All connections of a bench robot enter through one panel at the back of its base. It must come off with the sockets on it, and draws the encoder board out behind it on a tray.

Datum: the panel's centre, y up, millimetres. The base's flat rear face is at least 80 wide and runs from y −83 to 68. Its window is 50 × 114, centred at y 3, with a gasket 3.5 wide round it. Six M4 threads are at x ±31.5, y −60, 0 and 60.

The main socket's body is 34 × 64, centred at y −1. Its M4 screws are at x ±16, y 40.5 and −42.5. The lower two also hold the tray, which has its own nuts; nothing lies behind the upper two. Two M8 × 1 air fittings go at x ±13, y 52. The screens of the encoder cables are earthed through the tray and the panel to the base.

Expect hard pulls on the socket's locking levers. We need 200 a year for indoor use.

Pulling a large plug out loads the panel, and the two upper socket screws have no nut behind them, so the panel itself must hold a thread. In 4 mm sheet an M4 thread gets 4/0.7 = 5.7 turns. I choose aluminium 5052-H32, laser cut, with those two holes tapped afterwards and only the front and edges painted. The back and the two threads are masked and stay bare, and so must the base's face round the gasket: paint there would part the tray, the panel and the cables' screens from earth.

The outline is 74 × 132 mm with 5 mm corners. It covers the gasket on every side, stays inside the base's rear face, and keeps 5.5 mm from the side screws' centres to the edge.

The socket opening is 35 × 65, 0.5 mm clear of the body each side. The two lower socket holes are plain 4.5 mm, so their screws pass through into the tray's nuts and clamp socket, panel and tray together. The air fittings go through 8.4 mm holes above the socket.

The model, in CadQuery:

```python
"""Connector panel."""

import cadquery as cq

CLEAR = {3: 3.4, 4: 4.5, 5: 5.5, 6: 6.6, 8: 8.4, 10: 11}
PANEL_W, PANEL_H, PANEL_T = 74, 132, 4
PANEL_SCREWS = [(x, y) for x in (-31.5, 31.5) for y in (-60, 0, 60)]
SOCKET_Y = -1
SOCKET_CUT = (35, 65)
SOCKET_HOLES = (32, 83)
PANEL_AIR = [(-13, 52), (13, 52)]

UPPER_SOCKET_HOLES, LOWER_SOCKET_HOLES = (
    [(x * SOCKET_HOLES[0] / 2, SOCKET_Y + y * SOCKET_HOLES[1] / 2) for x in (-1, 1)] for y in (1, -1)
)

socket_cut = (
    cq.Workplane("XY")
    .center(0, SOCKET_Y)
    .rect(*SOCKET_CUT)
    .extrude(PANEL_T)
    .edges("|Z")
    .fillet(2)
)

panel = (
    cq.Workplane("XY")
    .rect(PANEL_W, PANEL_H)
    .extrude(PANEL_T)
    .edges("|Z")
    .fillet(5)
    .cut(socket_cut)
    .faces(">Z")
    .workplane(origin=(0, 0, PANEL_T))
    .pushPoints(PANEL_SCREWS + LOWER_SOCKET_HOLES)
    .hole(CLEAR[4])
    .pushPoints(PANEL_AIR)
    .hole(CLEAR[8])
    # M4 threads, right through the panel
    .pushPoints(UPPER_SOCKET_HOLES)
    .hole(4)
)

result = panel
```
